The left side of a wheelchair's seat frame carries the sling, backrest, armrest and footrest, and rises 7° toward the front. The datum is where the back post's axis meets the rail's. Along the rail, a 30.3 mm stub enters 82 mm deep from 40 mm behind; 6 mm bolts cross 20 mm behind and 31 mm ahead; cross tubes coped at 35 mm join 5 and 263 mm ahead; a 35 mm clamp with a 5 mm pin grips 90 mm ahead; and M5 screws hold the sling at 58, 106, 198, 290 and 382 mm. The footrest's 29.8 mm sleeve stands upright 504 mm ahead and 42 mm inboard, entering from 285 mm below, with a 6 mm bolt 258 mm below. The armrest's 760 N acts through the stub on a line 264 mm ahead; the footrest adds 500 N, 519 mm ahead. Used wet, 10 a year.

Rail and footrest leg are one tube, so the foot load crosses no joint at the knee. Tube of 34.93 by 2.4 mm in 6061 suits the clamp and the copes, and its 30.1 mm bore takes the footrest's sleeve. It is bent at 90 mm radius, once down and inward at the knee and once to stand upright.

The armrest's load decides the wall. At the sling screw 58 mm ahead, the most strained section in front of the stub, the moment is 760 N × 206 mm = 157 N·m. With the screw's hole taken off, that is about 105 MPa; 6061-T6 yields near 240.

Welding the cross tubes softens and distorts the rail, so the frame is heat treated afterwards. Only then is the rear end bored to 30.5 mm, 85 mm deep, for the stub.

The sling's screws go into rivet nuts in 7 mm holes through the top wall only. The bolts through the rear end carry moment, so their holes are close, 6.2 mm.

Water that gets in past the sling's screws runs down the 7° slope to the rear, and without a drain would stand against the stub. A 3 mm hole through the bottom wall 48 mm ahead, just clear of the bore, lets it out. The armrest's moment there, 760 N × 216 mm = 164 N·m, gives about 96 MPa with that hole taken off, less than at the sling screw.

CAD program (build123d, mm):

```python
"""Seat rail left.

Drawn where it stands in the chair, which faces -x: the drive axle lies at x = 0, the middle plane at y = 0 and the floor at z = 0.
The brief's datum, where the back post's axis meets the rail's, is at (-16, -190, 480).
"""

from typing import NamedTuple
from build123d import *

SIDES = (-1, 1)
Y = Vector(0, 1, 0)
BASE = (Align.CENTER, Align.CENTER, Align.MIN)
CLEAR = {4: 4.5, 5: 5.5, 6: 6.6, 8: 8.4}
CLOSE = {6: 6.2, 8: 8.1}  # holes for bolts that carry a moment in shear
TUBE, WALL, BEND = 25.4, 3.18, 50.8
RIVET_NUT_D = 7
X_SEAT, Z_SEAT, SEAT_TILT, A_SEAT = -16, 480, 7, 190
SEAT_TUBE, SEAT_WALL, SEAT_BEND = 34.93, 2.4, 90
U_RAIL_END = 40
U_KNEE = -481
X_LEG, A_LEG, Z_SHIN, Z_ANKLE = -520, 148, 365, 195
Z_FOOT_BOLT = 222
SLING_SCREWS = [*[-382 + 92 * k for k in range(4)], -58]
X_CLAMP = -111
Z_PIVOT = 442
CLAMP_PIN = 5  # a spring pin through jaws and tube keeps each clamp from sliding
RAIL_BORE = 30.5
BORE_SPARE = 3
RAIL_BOLTS = (-31, 20)
STUB_LENGTH = 82
U_DRAIN, DRAIN_D = -48, 3  # underneath, just ahead of the bore: water runs down the slope to the stub


def point(place, x=0, y=0, z=0):
    return (place * Pos(x, y, z)).position


def way(place, x=0, y=0, z=1):
    return point(place, x, y, z) - place.position


SEAT = Pos(X_SEAT, 0, Z_SEAT) * Rot(0, SEAT_TILT, 0)
PIVOT = point(SEAT.inverse(), X_CLAMP, 0, Z_PIVOT)


class Drilled(NamedTuple):
    """A hole. With a pitch it is tapped to its depth; a blind one is drilled on for `beyond` and ends in the drill's point."""
    at: tuple
    along: Vector
    d: float
    depth: float
    pitch: float = 0
    beyond: float = 0

    @property
    def core(self):
        return round(self.d - self.pitch + 0.001, 1) if self.pitch else self.d


def across(centre, along, d, size):
    """A hole right through a tube or bar of that size."""
    return Drilled(Vector(centre) - along * (size / 2), along, d, size)


def drill(holes):
    for hole in holes:
        with Locations(Plane(hole.at, z_dir=hole.along)):
            Cylinder(hole.d / 2, hole.depth, align=BASE, mode=Mode.SUBTRACT)
            if hole.beyond:
                Cylinder(hole.core / 2, hole.depth + hole.beyond, align=BASE, mode=Mode.SUBTRACT)
                with Locations((0, 0, hole.depth + hole.beyond)):
                    Cone(hole.core / 2, 0, 0.3 * hole.core, align=BASE, mode=Mode.SUBTRACT)


class Tube(NamedTuple):
    corners: list
    holes: list = []
    d: float = TUBE
    wall: float = WALL
    bend: float = BEND
    bores: list = []


def seat_rail(side):
    y = side * A_SEAT
    holes = [Drilled(point(SEAT, u, y, SEAT_TUBE / 2), -way(SEAT), RIVET_NUT_D, 5) for u in SLING_SCREWS]
    holes += [across(point(SEAT, u, y), Y, CLOSE[6], SEAT_TUBE) for u in RAIL_BOLTS]
    holes += [across(point(SEAT, PIVOT.X, y), Y, CLAMP_PIN, SEAT_TUBE), across((X_LEG, side * A_LEG, Z_FOOT_BOLT), Y, CLEAR[6], SEAT_TUBE)]
    holes += [Drilled(point(SEAT, U_DRAIN, y, -SEAT_TUBE / 2), way(SEAT), DRAIN_D, 5)]
    return Tube([point(SEAT, U_RAIL_END, y), point(SEAT, U_KNEE, y), (X_LEG, side * A_LEG, Z_SHIN), (X_LEG, side * A_LEG, Z_ANKLE)], holes, SEAT_TUBE, SEAT_WALL, SEAT_BEND,
                [Drilled(point(SEAT, U_RAIL_END, y), way(SEAT, -1, 0, 0), RAIL_BORE, STUB_LENGTH + BORE_SPARE)])


SEAT_RAILS = {side: seat_rail(side) for side in SIDES}
tube = SEAT_RAILS[-1]

start, second = Vector(tube.corners[0]), Vector(tube.corners[1])
with BuildPart() as piece:
    with BuildLine() as path:
        if len(tube.corners) > 2:
            FilletPolyline(*tube.corners, radius=tube.bend)
        else:
            Line(*tube.corners)
    with BuildSketch(Plane(start, z_dir=second - start)):
        Circle(tube.d / 2)
        Circle(tube.d / 2 - tube.wall, mode=Mode.SUBTRACT)
    sweep(path=path.wire())
    drill([*tube.bores, *tube.holes])

result = piece.part
```
